A frameless motor in a small robot joint needs a carrier for its 14-pole magnet ring, which is 17 mm outside, 14.45 mm inside and 8 mm long, and turns at up to 5,960 rpm in a 17.6 mm stator bore. The carrier goes on a 9.98 mm steel shaft between two ball bearings whose inner rings, 11.8 mm outside, face each other at z = 0 and z = 12 mm; it also keeps them that far apart under 31 N of preload, and the magnet must stand from z = 0.5 to 8.5 to face the stator. It passes on 0.072 N m, in a dry, closed motor, and 1,500 are made yearly.

The magnet's flux has to close behind its poles, so the carrier must be magnetic: free-cutting steel 11SMnPb30, which also turns fast. The magnet seat is turned and the bore reamed in one chucking, since any error between them shows in the 0.3 mm air gap.

The seat is 14.4 mm, which leaves 0.05 mm for adhesive and 2.2 mm of steel behind the magnet. The magnet slides on from the rear against a 15.6 mm flange, 0.8 mm thick, that sets its place along the axis. The flange stays below the magnet's outside, clear of the stator.

Collars of 11.6 mm at both ends touch only the bearings' inner rings, and the whole length is 12 mm. The bore is 10.03 mm for bonding to the shaft. Over 12 mm, the joint's shear is 72 / (2π × 5² × 12) = 0.04 MPa, so adhesive is enough.

The part in CadQuery (millimetres):

```python
"""Rotor yoke. Carries the magnet ring; its collars space the two bearings' inner rings."""

import cadquery as cq

BOSS_H = 1.5
COVER_L = 21
HOUSING_L = 16
Z_COVER = BOSS_H
Z_HOUSING = Z_COVER + COVER_L
Z_BRIM = Z_HOUSING + HOUSING_L
LEAD = 0.3
SLIP = 0.03
STACK_L = 8
STATOR_SEAT_L = 12
Z_STACK = Z_HOUSING + STATOR_SEAT_L - STACK_L
YOKE_D = 14.4
YOKE_FLANGE_D, YOKE_FLANGE_T, COLLAR_D = 15.6, 0.8, 11.6
BEARING_BORE = 10
BEARING_W = 4
Z_REAR_BEARING, Z_FRONT_BEARING = Z_HOUSING - 0.5, Z_BRIM - 0.5
YOKE_L = Z_FRONT_BEARING - Z_REAR_BEARING - BEARING_W
YOKE_STACK_Z = Z_STACK - Z_REAR_BEARING - BEARING_W
YOKE_BORE = BEARING_BORE + SLIP

flange_z = YOKE_STACK_Z + STACK_L
collars = cq.Workplane("XY").circle(COLLAR_D / 2).extrude(YOKE_L)
flange = cq.Workplane("XY", origin=(0, 0, flange_z)).circle(YOKE_FLANGE_D / 2).extrude(YOKE_FLANGE_T)
yoke = (
    cq.Workplane("XY", origin=(0, 0, YOKE_STACK_Z))
    .circle(YOKE_D / 2)
    .extrude(STACK_L)
    .faces("<Z")
    .chamfer(LEAD)
    .union(flange)
    .union(collars)
    .faces(">Z")
    .workplane()
    .hole(YOKE_BORE)
    .edges(cq.selectors.RadiusNthSelector(0))
    .chamfer(LEAD)
)

result = yoke
```
